A robot's head turns on a vertical 25 mm spindle. You are designing the part that holds the spindle's lower bearing under a fixed bridge plate. We make one a year.

Heights are from the bridge's underside. The upper bearing sits in the bridge, centred 8.5 mm above it. The lower one is a 6805 (25 x 37 x 7), whose bottom face must be at -22, where a circlip on the spindle holds it. The bridge has a 33 mm bore and four M4 threads on a 52 mm circle.

A 5 mm dowel stands out of one side of the spindle at -9.5, to 21.5 mm from the axis. With the head straight ahead it points straight back (+Y), midway between two of the M4 threads. Your part must stop it 65 degrees to either side. A servo bracket leaves 85 mm between its legs.

A push on the head brings 15 N m of tilt, and up to 10 N m of twist onto the stop.

The two bearings have to share one axis, so everything that sets it is turned. A 3 mm spigot of 32.96 mm centres the part in the bridge's bore, and a 60 x 4 mm flange takes the four screws.

The bearing seat is 36.99 mm, a light press, and opens downward so that the bearing goes in last. The bearings' centres end up 27 mm apart, and the 15 N m tilt puts about 560 N on the lower one. A 43 mm body leaves a 3 mm wall round the seat. Above it the bore is 30 mm, clear of the spindle.

For the stop I mill one straight slot, 6.35 mm high, across the body at the dowel's height. Its floor lies 4 mm from the axis, so the dowel meets an edge of it at 65 degrees each way. At 10 N m that edge takes about 670 N. The round dowel touches it at a point, so 6061-T6, which yields at about 276 MPa, gives way until some 2.4 mm2 bears the load. That is a dent of up to 0.5 mm: the edge then holds, but up to 2 degrees past the 65. So the stop as drawn misses its angle, and the slot must change. First drill a radial 5 mm hole through the wall at -9.5, 65 degrees to either side of +Y, then mill the slot only down to 6 mm from the axis. The dowel then beds in what is left of each hole, on some 17 mm2, which 670 N loads to about 40 MPa.

The model, in OpenSCAD:

```openscad
// Neck housing. From the underside of the bridge, in whose bore it is piloted. It holds the lower 6805 bearing; the spindle's dowel meets the floor of its cross slot each way.

$fn = 96;
eps = 0.01;

CLEAR_4 = 4.5;
BEARING_6805 = [25, 37, 7, 28.8];  // bore, outside, width, inner ring
LEAD_IN = 0.5;
BEARING_PRESS = 0.01;
STOP_PIN = [5, 24];
STOP_SLOT_W = 6.35;
BRIDGE_BORE = 33;
NECK_HOUSING_D = 43;
NECK_HOUSING_L = 22;
NECK_HOUSING_BORE = 30;
NECK_HOUSING_FLANGE = [60, 4];
NECK_HOUSING_PCD = 52;
NECK_HOUSING_SPIGOT = 3;
PAN_STOP_DROP = 9.5;
PAN_STOP_ANGLE = 65;

PAN_STOP_FACE = NECK_HOUSING_BORE / 2 * cos(PAN_STOP_ANGLE + asin(STOP_PIN[0] / NECK_HOUSING_BORE));

c = LEAD_IN;
outside = BEARING_6805[1];
width = BEARING_6805[2];
flange = NECK_HOUSING_FLANGE[0];
thick = NECK_HOUSING_FLANGE[1];
end = -NECK_HOUSING_L;
pilot = BRIDGE_BORE - 0.04;
seat = outside - BEARING_PRESS;

module on_circle(pcd, count, start = 0) {
    for (k = [0 : count - 1])
        rotate([0, 0, start + 360 * k / count])
            translate([pcd / 2, 0, 0])
                children();
}

module hole(d, depth) {
    translate([0, 0, -depth - eps])
        cylinder(d = d, h = depth + 2 * eps);
}

// Revolves a half section, given as [diameter, z], about z.
module turned(profile) {
    rotate_extrude()
        polygon([for (p = profile) [p[0] / 2, p[1]]]);
}

difference() {
    turned([
        [NECK_HOUSING_BORE, NECK_HOUSING_SPIGOT],
        [pilot - c, NECK_HOUSING_SPIGOT],
        [pilot, NECK_HOUSING_SPIGOT - c / 2],
        [pilot, 0],
        [flange, 0],
        [flange, -thick],
        [NECK_HOUSING_D, -thick],
        [NECK_HOUSING_D, end + c],
        [NECK_HOUSING_D - 2 * c, end],
        [seat + 2 * c, end],
        [seat, end + c],
        [seat, end + width],
        [NECK_HOUSING_BORE, end + width]
    ]);

    translate([0, PAN_STOP_FACE + NECK_HOUSING_D / 2, -PAN_STOP_DROP])
        cube([flange, NECK_HOUSING_D, STOP_SLOT_W], center = true);

    on_circle(NECK_HOUSING_PCD, 4, start = 45)
        hole(CLEAR_4, thick);
}
```
